Behind the ribs of a drone's centre wing there is an opening for the flap. Its front wall is your part: it carries the flap's hinge and shuts the wing's inside off from rain.

Distances are from the wing's trailing edge and its flat underside. The wall's aft face stands 76.2 mm ahead. There the inner face of the lower skin lies at 0.8 mm and that of the upper skin at 19.9 mm, rising forward. The ribs end 79.3 mm ahead. Two end ribs close the opening, 983 mm apart.

The hinge is a film strip, 976 mm long. One leg, 6.5 mm wide, is glued to the aft face, from 17.5 mm downward. The flap and its servo load it with about 35 N, most of it near the servo. A servo's mounting frame is glued to the front face.

Build 30 a year. The air is salty and damp.

The load of 35 N is slight. The part mainly has to be flat, straight and good to glue on, and it must close the wing.

I cut it by laser from 3 mm plywood, which fills the room between the flap's opening and the ribs with 0.1 mm left for glue. Varnish seals it against damp salt air.

It is a plain strip, 982.8 mm long and 18.9 mm high. The length leaves 0.1 mm of bond line at each end rib. The height leaves 0.1 mm at each skin and is taken at the aft face, where the wing is thinnest, so a square-cut upper edge goes under the rising skin without a bevel.

There are no lightening holes. They would save a few grams, but would let in rain and take away glue area under the hinge leg and the servo's frame.

The part in CadQuery (millimetres):

```python
"""Flap spar. The finished part has y = 0 in the middle of its thickness, 77.7 ahead of the wing's trailing edge; z is from the flat underside."""

import math
import cadquery as cq

GLUE = 0.1  # bond line
PLY = 3
SKIN = 0.8
INSIDE = SKIN + GLUE
FOIL_SLOPE = 0.085 / 0.339  # the upper side is straight from the trailing edge to beyond the spar
EDGE_CUT = 6.5
CHORD = 320
HINGE_SHARE = 0.25
HINGE_GAP = 1.05
FLAP_HALF = 490
END_GAP = 1.5


def top(y):
    """Height of the upper skin's inner face at y."""
    return (y + EDGE_CUT) * FOIL_SLOPE - INSIDE * math.hypot(1, FOIL_SLOPE)


FLAP_SPAR_Y = HINGE_SHARE * (CHORD + EDGE_CUT) - EDGE_CUT + HINGE_GAP
FLAP_OPENING = FLAP_HALF + END_GAP

result = cq.Workplane("XY", origin=(0, 0, INSIDE)).box(
    2 * (FLAP_OPENING - GLUE), PLY, top(FLAP_SPAR_Y) - INSIDE, centered=(True, True, False)
)
```
